A sliding machine door takes a piece of the roof with it, so that a hoist can reach in. Design that upper piece. u runs from the door's leading edge, y from the machine's front, z from the floor; mm.

- Door leaf: front face y 110, up to z 2032; 680 wide. A stile at the leading edge ends at z 2070.
- Rail: a lip 4 thick at y 632 to 636, tread at z 2142. Two bought rollers, u 150 and 610, axis z 2155; their groove runs 12 from the sheet that carries them.
- A hook under the rail: M5 at u 160 and 600, y 600.
- Lock blade: M5 at u 630 and 654, y 270; it may pull with 1300 N along u, at z 2163.
- Above: lock at z 2143, roof at z 2183.
- Moved by hand; splash from below; 120 a year.

The roof piece has to bridge 522 mm from the door's face to its rail without sagging on to the rollers. I bend it from a single 2 mm steel sheet: a front apron 103 mm high, the flat top at z 2135, and side flanges 65 mm deep that act as beams. The flanges end at z 2070, just where the stile begins.

At the back the sheet turns up 37 mm between u 125 and 635 and carries both rollers. Its face is at y 622, so the grooves come to y 634, the middle of the lip. The upturned edge ends 13 mm under the roof.

The top stays 8 mm below the lock. If the lock blade is pulled with 1300 N, its two M5 screws would press on the 2 mm of sheet alone with 1300 / (2 × 5 × 2) = 65 N/mm², which the sheet would bear. But the pull acts 28 mm above the sheet and tips the blade with 1300 × 28 = 36 400 N mm. Even if 100 mm of bare sheet on either side of the screws shared this, it would be bent with 18 200 × 6 / (100 × 2²) = 273 N/mm², and soft sheet steel yields at about 200. A short doubler would only move the fault. The side flanges hold the top up but turn with it, so nearly the whole moment runs toward the leading edge. Where a doubler 140 mm wide ended at u 560, the sheet would still be bent with 36 400 × 560 / 680 × 6 / (140 × 2²) = 321 N/mm². So a flat bar 40 × 8 is welded under the top at y 250 to 290, from u 5 to 675, almost from flange to flange. The blade's foot is only 20 mm wide, and a screw's hole takes 5.5 mm of that. Even if no more of the bar's width than the 14.5 mm left takes the moment at the hole at u 630, it is bent with 36 400 × 630 / 680 × 6 / (14.5 × 8²) = 218 N/mm². The bar is of S235, which yields at 235, and adds 1.7 kg to the door. The blade's screws pass 10 mm of steel here, so I ask the blade's designer for screws 8 mm longer than the sheet alone would take, M5 × 16. How far the blade tips under that pull is to be tested. The piece is welded to the stile, then powder coated.

The part in CadQuery (millimetres):

```python
"""Left door top. The finished piece is mirrored, so x = -u; y and z are as in the brief."""

import cadquery as cq

SHEET = 2
CLEARANCE = {5: 5.5, 8: 9}  # ISO 273, medium

JAMB = 660
LEFT_RAIL_Y = 632
RAIL_Z = (2100, 2142)
RAIL_LIP = 4
DOOR_Y = 110
DOOR_WIDTH = 680
DOOR_BAND = 2032
DOOR_TOP = 2135
TOP_DEPTH = 65
DOOR_SHUT = 6
WHEEL_R, WHEEL_OUT = 13, 12  # a door roller's tread, and its middle from the sheet that carries it
LOCK_X = JAMB + 40
LOCK_Y = 270
BAR_WIDTH, BAR_THICK, BAR_END = 40, 8, 5  # flat bar S235 under the lock blade; it ends this far inside the piece's sides

BEND = 2 * SHEET  # outside radius; the inside radius is SHEET
back = LEFT_RAIL_Y + RAIL_LIP / 2 - WHEEL_OUT
under = DOOR_TOP - SHEET

front = (
    cq.Workplane("YZ", origin=(BEND, 0, 0))
    .moveTo(DOOR_Y, DOOR_BAND)
    .lineTo(DOOR_Y, DOOR_TOP - BEND)
    .tangentArcPoint((DOOR_Y + BEND, DOOR_TOP), relative=False)
    .lineTo(back - BEND, DOOR_TOP)
    .lineTo(back - BEND, under)
    .lineTo(DOOR_Y + BEND, under)
    .tangentArcPoint((DOOR_Y + SHEET, DOOR_TOP - BEND), relative=False)
    .lineTo(DOOR_Y + SHEET, DOOR_BAND)
    .close()
    .extrude(DOOR_WIDTH - 2 * BEND)
)

sides = (
    cq.Workplane("XZ", origin=(0, DOOR_Y + BEND, 0))
    .moveTo(0, DOOR_TOP - TOP_DEPTH)
    .lineTo(0, DOOR_TOP - BEND)
    .tangentArcPoint((BEND, DOOR_TOP), relative=False)
    .lineTo(DOOR_WIDTH - BEND, DOOR_TOP)
    .tangentArcPoint((DOOR_WIDTH, DOOR_TOP - BEND), relative=False)
    .lineTo(DOOR_WIDTH, DOOR_TOP - TOP_DEPTH)
    .lineTo(DOOR_WIDTH - SHEET, DOOR_TOP - TOP_DEPTH)
    .lineTo(DOOR_WIDTH - SHEET, DOOR_TOP - BEND)
    .tangentArcPoint((DOOR_WIDTH - BEND, under), relative=False)
    .lineTo(BEND, under)
    .tangentArcPoint((SHEET, DOOR_TOP - BEND), relative=False)
    .lineTo(SHEET, DOOR_TOP - TOP_DEPTH)
    .close()
    .extrude(-(back - DOOR_Y - 2 * BEND))
)

# the rollers' flange
flange = (
    cq.Workplane("YZ", origin=(125, 0, 0))
    .moveTo(back - 20, under)
    .lineTo(back - BEND, under)
    .tangentArcPoint((back, under + BEND), relative=False)
    .lineTo(back, RAIL_Z[1] + 28)
    .lineTo(back - SHEET, RAIL_Z[1] + 28)
    .lineTo(back - SHEET, under + BEND)
    .tangentArcPoint((back - BEND, DOOR_TOP), relative=False)
    .lineTo(back - 20, DOOR_TOP)
    .close()
    .extrude(510)
)

roller_holes = (
    cq.Workplane("XZ", origin=(0, back, 0))
    .pushPoints([(x, RAIL_Z[1] + WHEEL_R) for x in (150, 610)])
    .circle(CLEARANCE[8] / 2)
    .extrude(SHEET)
)

side_hole = cq.Workplane("YZ").center(395, DOOR_TOP - 28).circle(12 / 2).extrude(SHEET)

hook_places = [(380 + x, LEFT_RAIL_Y - 32) for x in (-220, 220)]
actuator_places = [(LOCK_X - DOOR_SHUT + x, LOCK_Y) for x in (-40, -64)]
screw_holes = (
    cq.Workplane("XY", origin=(0, 0, under - BAR_THICK))
    .pushPoints(hook_places + actuator_places)
    .circle(CLEARANCE[5] / 2)
    .extrude(BAR_THICK + SHEET)
)

# welded under the top; it takes the moment of the lock's pull
bar = (
    cq.Workplane("XY", origin=(DOOR_WIDTH / 2, LOCK_Y, under - BAR_THICK))
    .rect(DOOR_WIDTH - 2 * BAR_END, BAR_WIDTH)
    .extrude(BAR_THICK)
)

piece = (
    front.union(sides)
    .union(flange)
    .union(bar)
    .cut(roller_holes)
    .cut(side_hole)
    .cut(screw_holes)
)

result = piece.mirror("YZ")
```
